A drone's cargo bay has flat end walls that need covers; one design should serve nose and tail. Measure down from the upper screws at ±91 mm; the lower ones are at ±87 mm, 137 mm down, all 2.2 mm. At the nose, two servos stick out 22.7 mm between 90 and 130 mm down, 26 to 46 mm either side of centre, with leads from holes at ±55 mm, 74 mm down. At the tail there is a 96 × 68 mm service opening, centred 107 mm down. A camera housing hangs 8 mm ahead of the nose wall: 76 mm wide at 21 mm down and wider above, with a round keel on an axis 52 mm ahead, 78 mm across at 50 mm down and 22 mm at its tip, 74 mm down. It sees wind and spray. Yearly need is 120.

The servos set the depth and the camera housing sets the shape. A lens-shaped bulge, 42 mm deep, clears the servos' backs. Carried up at full width it would run into the camera housing, so a V is cut from the top. Its rounded bottom lies 75 mm down, about 1 mm under the keel's tip and 15 mm above the servos. What remains is a bowl with two horns that run up to the upper screws.

The tail doesn't need the V, but one shape for both ends saves a second part. By itself the cover doesn't keep spray out there: the service opening's top edge is 73 mm down, so the V bares its upper 2 mm, and the bowl stands open above it. So before the tail's cover goes on, the opening is closed with a 116 × 88 mm patch of waterproof tape, which laps 10 mm onto the wall all round. Each time the opening is used, it takes a new patch. At the nose the bowl is just as open, and spray can get in through the two 15 mm lead holes. So before that cover goes on, they are closed round the leads with silicone.

It is printed in PA12 with a 2 mm wall. An open bowl catches water, so there is a 4 mm drain in its floor. Screw lugs lie flat on the wall, with room for the driver cut in front of them. The outside also has a slightly raised middle and a narrow stepped lip along the V.

CAD program (CadQuery, mm):

```python
"""Bay fairing. The end wall's face is y = 0, and the bulge stands out toward -y; z runs up, with the upper screws at z = 288."""

import math
import cadquery as cq

CLEAR = {1.6: 1.8, 2: 2.4, 2.2: 2.5, 2.5: 2.9, 3: 3.4, 4: 4.5}
WALL = 2
LENS = [(0, 1), (0.18, 0.975), (0.42, 0.85), (0.66, 0.63), (0.86, 0.36), (0.97, 0.14), (1, 0)]
DRAIN_D = 3
BAY = [(72, 124), (81, 127), (88, 139), (94, 158), (99.5, 203), (102, 235), (103, 268), (96, 282), (96, 293)]
FAIRING = [(125, 67, 12), (146, 80, 30), (167, 87, 39), (188, 90, 42), (209, 91, 42), (230, 91.5, 42), (251, 92, 42), (272, 92, 42), (293, 92, 42)]
VEE, FAIRING_SCREWS = (194, 89, 40), [(91, 288), (87, 151)]  # tip height, half width at the top, tip radius
VEE_LIP, SHIELD, SHIELD_RISE = (2.5, 0.7), (36, 138, 44), (1, 1, 0.8, 0.4, 0.2, 0.2, 0.2)  # the lip's width and step; the raised middle's half width, foot and round, and how it fades upward


def block(x, y, z):
    """A box between the given limits."""
    return cq.Workplane("XY", origin=(sum(x) / 2, sum(y) / 2, sum(z) / 2)).box(abs(x[1] - x[0]), abs(y[1] - y[0]), abs(z[1] - z[0]))


def plan(z, half, length, outline):
    """A level section of two like quarters toward -y and a straight back; the outline runs from the bow round to the beam."""
    steps = [0]
    for a, b in zip(outline, outline[1:]):
        steps.append(steps[-1] + math.hypot(a[0] - b[0], 1.8 * (a[1] - b[1])))
    front = [
        cq.Edge.makeSpline(
            [cq.Vector(side * x * half, -y * length, z) for x, y in outline],
            tangents=[cq.Vector(side * half, 0, 0), cq.Vector(0, length / 1.8, 0)],
            parameters=steps,
            scale=False,
        )
        for side in (1, -1)
    ]
    back = cq.Edge.makeLine(cq.Vector(-half, 0, z), cq.Vector(half, 0, z))
    return cq.Wire.assembleEdges([*front, back])


def hull(rows, outline, wall=0, past=(0, 0)):
    """A smooth upright body through rows (z, half width, half length); with wall, the room inside it, whose ends move by past."""
    sections = []
    for k, (z, half, length) in enumerate(rows):
        a, b = rows[max(k - 1, 0)], rows[min(k + 1, len(rows) - 1)]
        slopes = [(b[i] - a[i]) / (b[0] - a[0]) for i in (1, 2)]
        shift = past[0] if k == 0 else past[1] if k == len(rows) - 1 else 0
        sections.append(plan(z + shift, *[size + shift * s - wall * math.hypot(1, s) for size, s in zip((half, length), slopes)], outline))
    return cq.Workplane(obj=cq.Solid.makeLoft(sections))


tip, half, radius = VEE
top = BAY[-1][1]
(upper_x, upper_z), (lower_x, lower_z) = FAIRING_SCREWS

vee_sketch = (
    cq.Sketch()
    .polygon([(0, tip), (half, top - 3), (half + 5, top + 5), (-half - 5, top + 5), (-half, top - 3), (0, tip)])
    .vertices("<Y")
    .fillet(radius)
)
vee = cq.Workplane("XZ", origin=(0, 1, 0)).placeSketch(vee_sketch).extrude(60)

lip = (
    vee.translate((0, 0, -VEE_LIP[0]))
    .intersect(block((-half + 8, half - 8), (-60, 0), (tip - 10, top)))
    .cut(hull(FAIRING, LENS, VEE_LIP[1], (0, 1)))
)

shield_z = SHIELD[1] + SHIELD[2]
shield = (
    cq.Workplane("XZ", origin=(0, -1, 0))
    .moveTo(-SHIELD[0], shield_z)
    .ellipseArc(SHIELD[0], SHIELD[2], 180, 360)
    .lineTo(SHIELD[0], shield_z + 60)
    .lineTo(-SHIELD[0], shield_z + 60)
    .close()
    .extrude(60)
    .intersect(hull([(z, width, length + rise) for (z, width, length), rise in zip(FAIRING, SHIELD_RISE)], LENS))
)

fairing = (
    hull(FAIRING, LENS)
    .union(shield)
    .cut(hull(FAIRING, LENS, WALL, (WALL, 1)).translate((0, 0.2, 0)))
    .cut(lip)
    .cut(vee)  # the bowl stays open, so the wall's openings are closed first: with tape at the tail, with silicone round the leads at the nose
    .cut(block((-upper_x - 5, upper_x + 5), (-60, 0), (upper_z - 3, top + 1)))  # the horns end under the upper screws' heads, and leave no skin beside them
)
drain = cq.Workplane("XY", origin=(0, -5, FAIRING[0][0])).circle((DRAIN_D + 1) / 2).extrude(WALL + 1)
fairing = fairing.cut(drain)

# screw lugs
lugs = (
    cq.Workplane("XZ")
    .pushPoints([(-upper_x, upper_z - 7), (upper_x, upper_z - 7)])
    .slot2D(14 + 9, 9, 90)
    .pushPoints([(4 - lower_x, lower_z), (lower_x - 4, lower_z)])
    .slot2D(8 + 9, 9)
    .extrude(WALL)
)
screws = [(side * x, z) for x, z in FAIRING_SCREWS for side in (-1, 1)]
holes = cq.Workplane("XZ").pushPoints(screws).circle(CLEAR[2.2] / 2).extrude(WALL)
driver = cq.Workplane("XZ", origin=(0, -WALL, 0)).pushPoints(screws).circle(2.6).extrude(30)  # room for the driver
fairing = fairing.union(lugs).cut(holes).cut(driver)

result = fairing
```
